- Outer conductor round the input line of a 1 kW, 13.56 MHz box. It also screens the sensor on that line from motors and wiring.
- Datum, mm: x from the box's centre line, y from its front, z from the chamber plate.
- Ends: it bridges the earthed partition, rear face y = 230, and the rear wall, inner face y = 298, with contact all round.
- Two M4 screws at x = 26 and 97, z = 111, pull these walls together.
- Inside: a live rod of 8 on x = 80, z = 111, at √(2 x 1000 x 50) = 316 V peak; a sensor board from x = 35 to 99 and z = 94 to 128, its right edge notched 5 deep and 5 high at z = 111 for the screw there.
- The sensor's lead leaves downward at x = 38, y = 264, in a grommet for an 11 hole in 2 mm sheet.
- Outside: a potentiometer reaches up to z = 87; nuts begin at x = 104.5; a ledge lies at z = 136.
- 10 to 40 °C. 200 a year.

A closed conductor between two flat walls is simply a length of rectangular tube. Stock 6063-T6 of 80 x 40 x 2 has no seam to leak RF and needs only sawing and one drilled hole.

It is cut to 68 mm, the distance between the walls, with square ends so that the whole rim makes contact. A clear conversion coat keeps those ends conductive.

The inside measures 76 x 36. The 34 mm high board has 1 mm above and below. At the left, 11.5 mm stays free, and one of the screws passes there. The other passes through the board's notch, with 0.5 mm above and below. The rod is 14 mm from the nearest wall, far more than 316 V needs.

The screws run inside the tube, 0.5 mm from its side walls. Their 7 mm heads therefore overlap those walls, and the clamping force goes straight into the tube instead of bowing the sheets.

The 2 mm wall suits the grommet. It is also about eighty times the skin depth of 0.024 mm, so the field does not pass through.

The model, in CadQuery:

```python
"""Sensor shield."""

import cadquery as cq

LENGTH = 300
SHEET = 2
INNER_Y = LENGTH - SHEET
PARTITION_Y = 230  # its rear face
INPUT = (80, 111)
SHIELD, SHIELD_AT, SHIELD_HOLE, GROMMET_HOLE = (80, 40), (INPUT[0] - 18.5, INPUT[1]), (38, 264), 11
SHIELD_FLOOR = SHIELD_AT[1] - SHIELD[1] / 2


def at_y(y):
    """A plane across y that faces the front; its coordinates are (x, z)."""
    return cq.Workplane("XZ", origin=(0, y, 0))


def at_z(z):
    return cq.Workplane("XY", origin=(0, 0, z))


def punches(plane, centres, diameter, reach=SHEET):
    """Round holes through a sheet that has one face on the plane."""
    return plane.pushPoints(centres).circle(diameter / 2).extrude(reach, both=True)


shield = (
    at_y(INNER_Y)
    .center(*SHIELD_AT)
    .rect(*SHIELD)
    .rect(SHIELD[0] - 2 * SHEET, SHIELD[1] - 2 * SHEET)
    .extrude(INNER_Y - PARTITION_Y)
    .cut(punches(at_z(SHIELD_FLOOR), [SHIELD_HOLE], GROMMET_HOLE))
)

result = shield
```
